The lid of a laser cutter has a hollow frame along each side: a 1.5 mm outer skin, and below it an inner sheet, 35 mm wide, whose far face lies 20 mm under the skin's outer face. Design the upright strip that closes this frame on each of its two edges, four to a lid and 1,200 a year. With the lid shut, y from the front and z from the ground, the skin's outer face runs from y 438, z 1055 to y 170, then slopes to y 0, z 1010 and drops to z 920. The outer strips hold an 8 mm snap-in magnet 80 mm down the slope and 11.5 mm under the outer face. The lid weighs 5 kg, and a gas strut pushes on each side frame with 80 N.

A strut pushes on each side frame and the hand lifts at the front, so the frames must resist bending and twisting. A closed box does that far better than an open fold, and this strip is the box's side.

It is a flat blank of 1.5 mm DC01, laser cut to the lid's profile. Folding a side flange along a line that bends twice would need cuts at each bend; a separate strip avoids them. Its upper edge lies 1.5 mm under the skin's outer face, against the sheet, and its lower edge at 20 mm covers the edge of the inner sheet, so both seams can be welded. The two corners toward the skin are rounded by 1.5 mm to lie in its bends.

Only the outer strips need the 8 mm magnet hole. I cut it in all four, so that one blank fits either edge on either side.

The part in CadQuery (millimetres):

```python
"""Lid cheek."""

import cadquery as cq

SHEET = 1.5
BROW_Z = 1010
TOP_Z = 1055
SLOPE_Y = 170  # where the slope meets the top
LID_Y = 440  # rear edge of the lid opening
REBATE = 20
FLAP_Z1 = 917
REED_D = 8
REED_DEEP = 11.5
LID_SWITCH_DOWN = 80
LID_LOW = FLAP_Z1 + 3
LID_BACK = LID_Y - 2
RIGHT = (1, 0, 0)
SLOPE_FACE = cq.Plane(origin=(0, SLOPE_Y, TOP_Z), xDir=RIGHT, normal=(0, BROW_Z - TOP_Z, SLOPE_Y))


def inset(points, depth):
    """The line through the points, moved to its left."""
    points = [cq.Vector(*point) for point in points]
    runs = [(b - a).normalized() for a, b in zip(points, points[1:])]
    lefts = [cq.Vector(-run.y, run.x) for run in runs]
    pairs = zip(lefts[:1] + lefts, lefts + lefts[-1:])
    return [(point + (a + b) * (depth / (1 + a.dot(b)))).toTuple()[:2] for point, (a, b) in zip(points, pairs)]


def brow(back, low):
    """The line of the top from y = back, down the slope and the front to z = low."""
    return [(back, TOP_Z), (SLOPE_Y, TOP_Z), (0, BROW_Z), (0, low)]


def cheek(back, low, deep):
    """A strip that lies on edge under the brow."""
    outer = inset(brow(back, low), SHEET)
    inner = inset(brow(back, low), deep)
    top, front = [cq.selectors.NearestToPointSelector((SHEET / 2, y, z)) for y, z in outer[1:3]]
    return (
        cq.Workplane("YZ")
        .polyline(outer + inner[::-1])
        .close()
        .extrude(SHEET)
        .edges(top + front)
        .fillet(SHEET)
    )


LID_SWITCH_AT = SLOPE_FACE.toWorldCoords((0, -LID_SWITCH_DOWN, -REED_DEEP))

strip = cheek(LID_BACK, LID_LOW, REBATE)
reed = cq.Workplane("YZ", origin=LID_SWITCH_AT).circle(REED_D / 2).extrude(5)

result = strip.cut(reed)
```
